Seven of these stand round the edge of a drone's hub, tie its two plates together and give the canopy something to screw to; that makes 840 a year. Heights are from the hub's mid-height and distances from its axis, square to the side of the hub where the post stands. Two posts share the front side, 36 mm to either side of its middle; the other five sides have one each, in the middle. The plates' inner faces lie at plus and minus 26 mm, each with a hole for an M4 screw at 154 mm. A sealed wall stands inboard, its outer face at 145 mm. The canopy's inner face is about 164 mm out at a height of 3 mm and leans inward by 3 degrees as it rises. An M3 screw comes through it there, square to its surface. The canopy is thin plastic and must not be pulled out of shape. Spray can reach this space.

The canopy leans, so the face behind it must lean too, or the screw would dish the plastic. I put that slope into a profile: the post is laser cut from 10 mm 6061-T6 plate lying on its side, and the 3 degree front costs no milling.

The profile is 52 mm high, 18.5 mm deep at the foot and 15.8 mm at the top. Its front stays 0.1 mm behind the canopy, which gives full support without forcing it outward. Its back is at 147 mm, 2 mm clear of the sealed wall.

Each end is tapped M4, with 9 mm of thread. The 10 mm thickness leaves 3 mm of metal on each side of it. The canopy's M3 hole is square to the sloping face. It runs right through, so it can't trap water, and its 12 mm of thread is ample for a cover screw.

CAD program (CadQuery, mm):

```python
"""Hub post. The origin is at the hub's mid-height on the axis of the M4 holes, 154 mm out from the hub's axis; x points outward."""

from math import cos, radians, sin, tan
import cadquery as cq

STUB_H = 52
POST_AT = 154
POST_T = 10
POST_BACK = 7
POST_SCREW_Z = 3
POST_THREAD = 9
RIM_Z = -33
DRAFT = 3
CANOPY_T = 2
SKIRT = 168


def skirt_at(z):
    """How far the canopy's outer wall stands from the centre at height z."""
    return SKIRT - (z - RIM_Z) * tan(radians(DRAFT))


def skirt_plane(x, inset=0):
    """The plane of the canopy's wall at a post's screw, for a wall x away from the origin."""
    lean = cq.Vector(cos(radians(DRAFT)), 0, sin(radians(DRAFT)))
    return cq.Plane(cq.Vector(x, 0, POST_SCREW_Z) - lean * inset, xDir=(0, 1, 0), normal=lean)


POST_FACE = skirt_plane(skirt_at(POST_SCREW_Z) - POST_AT, CANOPY_T)

front = [(skirt_at(z) - POST_AT - CANOPY_T - 0.1, z) for z in (-STUB_H / 2, STUB_H / 2)]
post = (
    cq.Workplane("XZ")
    .polyline([(-POST_BACK, -STUB_H / 2), *front, (-POST_BACK, STUB_H / 2)])
    .close()
    .extrude(POST_T / 2, both=True)
)
for end in (">Z", "<Z"):
    post = (
        post.faces(end)
        .workplane(origin=(0, 0, 0))
        .cboreHole(2 * 1.65, 2 * 2, POST_THREAD, POST_THREAD + 3)
    )

# the screw hole starts 0.1 outside the post's face
post = post.copyWorkplane(cq.Workplane(POST_FACE)).cboreHole(2 * 1.25, 2 * 1.5, 12 + 0.1, 20 + 0.1)

result = post
```
